Each motor brush in our 230 V handheld drive is kept in by a cap that the user removes to change the carbon. There are two per drive, so 6,000 a year.

Measure outward from the outer face of the brush's terminal, a 6.5 mm disc that the cap holds down against a spring of about 1 N. The brass brush holder has an M9 x 0.75 outside thread from -0.6 to -3.6 mm, then a relief, and a square shoulder at -5.6. The cap sits in a 13 mm hole in the housing, whose outer face is at +3.6. It shouldn't stand proud, because a hand rests there.

Disc and holder are live. The drive has no earth, so the cap is part of the insulation, and it must not open without a tool.

The cap touches live brass on one side and a hand on the other, so it has to be plastic and flame-retardant: PA6-GF30 V0. At 6,000 a year I mould it, with the M9 x 0.75 thread formed on a core that unscrews.

It is 12.6 mm across, which leaves 0.2 mm all round in the housing's hole and a 1.8 mm wall outside the thread. The skirt is 4.5 mm deep. It covers the whole thread but stops 1.1 mm short of the holder's shoulder, so the cap's floor always lands on the terminal first. The top is 3.6 mm above the terminal, level with the housing, and its edge is rounded 0.6 mm.

A hexagon socket for a 2.5 mm key makes it a tool-only cap. The socket is 1.6 mm deep and leaves 2 mm of solid plastic over the live disc.

The part in OpenSCAD (millimetres):

```openscad
// Brush cap.

$fn = 96;

HOLDER_M = 9;
CAP_D = 12.6;
CAP_DEPTH = 4.5;
CAP_TOP = 3.6;
CAP_TAPER = 0.1;  // on the radius, from bottom to top
CAP_FILLET = 0.6;
KEY_FLATS = 2.6;
KEY_DEPTH = 1.6;

eps = 0.01;

module cap_body() {
    slope = atan(CAP_TAPER / (CAP_DEPTH + CAP_TOP));
    arc_x = CAP_D / 2 - CAP_TAPER + CAP_FILLET * (tan(slope) - 1 / cos(slope));
    arc_y = CAP_TOP - CAP_FILLET;
    steps = 24;

    rotate_extrude()
        polygon(concat(
            [[0, -CAP_DEPTH], [CAP_D / 2, -CAP_DEPTH]],
            [for (i = [0 : steps])
                let (a = slope + (90 - slope) * i / steps)
                [arc_x + CAP_FILLET * cos(a), arc_y + CAP_FILLET * sin(a)]],
            [[0, CAP_TOP]]
        ));
}

difference() {
    cap_body();

    translate([0, 0, -CAP_DEPTH - eps])
        cylinder(d = HOLDER_M, h = CAP_DEPTH + eps);

    // socket for a 2.5 mm key
    translate([0, 0, CAP_TOP - KEY_DEPTH])
        cylinder(r = KEY_FLATS / 2 / cos(30), h = KEY_DEPTH + eps, $fn = 6);
}
```
